This shaft carries the rotor of a 42 mm hybrid stepper, whose magnets are magnetised along the axis. Distances run back from its front end.

- Belt pulley: 6 mm bore, 0 to 16, pressed on for good; behind it a loose 1 mm disc of 6.8 mm bore, which clears knurl and fillet and needs a stop at 17.
- Ball bearings 688 (8 × 16 × 5) at 21 to 26 and 61.5 to 66.5; they are preloaded toward each other's shoulders.
- Rotor cups, 10 mm bore, pressed on, and magnets, 10.1 mm bore, which slide on between them: from 31.5 to 59.5.
- Code disc hub: 5 mm bore, 79 to 88, with a set screw at 84.5 whose tip stops 2 mm from the axis.
- The belt pulls 95 N sideways at 8; torque 0.5 Nm, reversing; up to 1,350 rpm.
- The air gap round the rotor is only 0.06 mm.

One per motor, 1,000 a year.

Magnets along the axis would send part of their flux through a magnetic shaft. Stainless 303 is practically non-magnetic and turns well.

The diameters rise toward the middle, so every piece slides on from its own end: 6 mm for the pulley, 8 for the bearings, 10 for the rotor, 5 at the tail. All steps but the tail's are also stops. With the narrow air gap in mind, the bearing seats are ground to 8.006 mm and the rotor's seat to 10.03 mm for a press fit.

The belt hangs outside the front bearing. At the pulley's shoulder it bends the shaft by 95 × 9 / 21.4 = 40 MPa, and at the bearing by 95 × 15.5 / 50.4 = 29 MPa. The load reverses with every turn, so the outer shoulders get 0.4 mm fillets. Those at the bearings are 0.2 mm, to stay under the rings' edges.

The pulley's seat is knurled for torque. A 9 mm flat at the tail takes the set screw.

The model, in OpenSCAD:

```openscad
// Motor shaft. The pulley's seat is knurled. The belt's 95 N bend the shaft by 40 MPa at the pulley's shoulder and by 29 at the bearing.

$fn = 96;

LEAD_IN = 0.3;
PRESS = 0.03;
SLIDE = 0.03;
SNUG = 0.006;  // k5 under the bearings: both inner rings are pressed on
DOWEL_PRESS = 0.02;
HOUSING_L = 39;
CAVITY_Z = 14;
COVER_T = 11.5;
FIRST_WIDTH = 15;
SECOND_WIDTH = 15;
BELT_PLAY = 0.5;
GUIDE_T = 1;
PULLEY_BORE = 6;
B688 = [8, 16, 5, 10.6, 13.4];
CAP_L = 10;
STACK_L = 32;
TAIL_D = 5;
ROTOR_SEAT_D = 10;
SHAFT_FLAT = 2;
SHAFT_TAIL = 26.5;
FLAT_L = 9;
SHAFT_FILLET = 0.4;
BEARING_FILLET = 0.2;
FRONT_SEAT_Z = 1.5;
OUTPUT_AT = CAVITY_Z;
PINION_AT = OUTPUT_AT + BELT_PLAY;
PINION_W = SECOND_WIDTH + BELT_PLAY;
GUIDE_AT = PINION_AT + PINION_W;
WHEEL_AT = GUIDE_AT + GUIDE_T;
WHEEL_W = FIRST_WIDTH + BELT_PLAY;
MOTOR_PULLEY_W = WHEEL_W + BELT_PLAY;
MOTOR_AT = HOUSING_L + COVER_T;
FRONT_BEARING_AT = MOTOR_AT + FRONT_SEAT_Z;
STACK_AT = MOTOR_AT + CAP_L;
REAR_AT = STACK_AT + STACK_L;
PULLEY_SHOULDER = MOTOR_PULLEY_W + GUIDE_T;
FRONT_SHOULDER = FRONT_BEARING_AT + B688[2] - WHEEL_AT;
REAR_SHOULDER = REAR_AT - WHEEL_AT;
TAIL_SHOULDER = REAR_SHOULDER + B688[2];
SHAFT_L = REAR_SHOULDER + SHAFT_TAIL;

// radii of the pulley's seat, the tail, the bearings' seats, the rotor's seat
pulley_r = (PULLEY_BORE + DOWEL_PRESS) / 2;
tail_r = (TAIL_D - SLIDE) / 2;
bearing_r = (B688[0] + SNUG) / 2;
rotor_r = (ROTOR_SEAT_D + PRESS) / 2;

// Shoulder at z, from its filleted root to its chamfered rim; side is 1 if the thicker part is above, -1 if below
function shoulder(z, root, rim, radius, side) = [
    for (a = [180:-7.5:90]) [root + radius + radius * cos(a), z + side * radius * (sin(a) - 1)],
    [rim - BEARING_FILLET, z],
    [rim, z + side * BEARING_FILLET]
];

function reversed(points) = [for (i = [len(points) - 1:-1:0]) points[i]];

module turned_shaft() {
    rotate_extrude()
        polygon(concat(
            [[0, 0], [pulley_r - LEAD_IN, 0], [pulley_r, LEAD_IN]],
            shoulder(PULLEY_SHOULDER, pulley_r, bearing_r, SHAFT_FILLET, 1),
            shoulder(FRONT_SHOULDER, bearing_r, rotor_r, BEARING_FILLET, 1),
            reversed(shoulder(REAR_SHOULDER, bearing_r, rotor_r, BEARING_FILLET, -1)),
            reversed(shoulder(TAIL_SHOULDER, tail_r, bearing_r, SHAFT_FILLET, -1)),
            [[tail_r, SHAFT_L - LEAD_IN], [tail_r - LEAD_IN, SHAFT_L], [0, SHAFT_L]]
        ));
}

module shaft() {
    difference() {
        turned_shaft();
        translate([-TAIL_D / 2, SHAFT_FLAT, SHAFT_L - FLAT_L])
            cube([TAIL_D, TAIL_D, 2 * FLAT_L]);
    }
}

shaft();
```
